- Squirts coolant at the cutting edge from outside the spindle, on a lathe's driven tool holder.
- Datum: centre of the swivel ball that carries it. The tube points forward, parallel to the spindle and 30.7 mm from its axis.
- Ball stem: a 5 mm collar ending 11.5 mm ahead of the centre, then an M4x0.5 male thread up to 18.5 mm. The joint must seal.
- Aim: the ball turns fully round and tilts 7 degrees each way.
- Target: tools cut about 30 mm ahead of the collet nut, whose face is 37.6 mm ahead of the centre.
- Flow: at least 5 l/min at 70 bar; it must hold 80 bar. Emulsion, filtered to 20 microns.
- Nothing may reach more than 51 mm ahead of the centre.
- 300 a year.

A jet straight out of the end would run parallel to the tool and miss it, so the hole is in the side and slants forward at 45 degrees. It leaves the tube 41 mm ahead of the ball. From there it has 27 mm to cross to the spindle's axis and, once the ball is turned to point it there, meets it 68 mm ahead, where the tool cuts. Tilting the ball does the rest.

The hole is 1.2 mm. At 70 bar it passes 0.7 x 1.13 mm² x 118 m/s, about 5.6 l/min.

I turn the tube from C360 brass, which drills cleanly at this size and doesn't rust. It is 7 mm across and 32 mm long, so its tip stays 7.5 mm inside the limit. The 3.5 mm bore is also the tapping size for M4x0.5, so one drill serves both. It has 8.5 times the jet's area and costs little pressure. The bore stops short of the tip, which needs no plug. Sealant closes the thread. A shallow groove runs round the tube near the ball.

The part in FreeCAD (millimetres):

```python
"""Nozzle tube."""

import FreeCAD as App
import Part
from FreeCAD import Vector
from math import radians, tan

X = Vector(1, 0, 0)
Z = Vector(0, 0, 1)
EDGE = 0.5
POINT = 0.18
TUBE_D, TUBE_FROM, TUBE_TO, TUBE_NECK_D, TUBE_NECK, JET_ANGLE = 7, 11.5, 43.5, 5.5, (13.5, 15, 16, 17.5), 45
JET_D, JET_RAKE = 1.2, 45  # the jet slants forward to the cutting edge
BALL_THREAD = 4
JET_WAY = App.Rotation(Z, -JET_ANGLE).multVec(X)


def spun(*points):
    """Revolves an outline of (diameter, z) about the z axis."""
    outline = [Vector(d / 2, 0, z) for d, z in points]
    face = Part.Face(Part.makePolygon(outline + outline[:1]))
    return face.revolve(Vector(0, 0, 0), Z, 360)


def drill(place, along, d, depth, mouth):
    """Makes the cutter of a hole, with its point and its wider mouth of (diameter, depth)."""
    mouth_d, mouth_depth = mouth
    cutter = spun((0, -d), (mouth_d, -d), (mouth_d, mouth_depth), (d, mouth_depth),
                  (d, depth), (0, depth + POINT * d))
    cutter.Placement = App.Placement(place, App.Rotation(Z, along))
    return cutter


tube = spun((0, TUBE_FROM), (TUBE_D, TUBE_FROM),
            *zip((TUBE_D, TUBE_NECK_D, TUBE_NECK_D, TUBE_D), TUBE_NECK),
            (TUBE_D, TUBE_TO - EDGE), (TUBE_D - 2 * EDGE, TUBE_TO), (0, TUBE_TO))
tube_bore = drill(Vector(0, 0, TUBE_FROM), Z, 3.5, TUBE_TO - TUBE_FROM - 2, (BALL_THREAD, 8))
jet_hole = drill(JET_WAY * (TUBE_D / 2) + Z * (TUBE_TO - 2.5),
                 -JET_WAY - Z * tan(radians(JET_RAKE)), JET_D, 4, (1.6, 1))

result = tube.cut(tube_bore).cut(jet_hole)
Part.show(result)
```
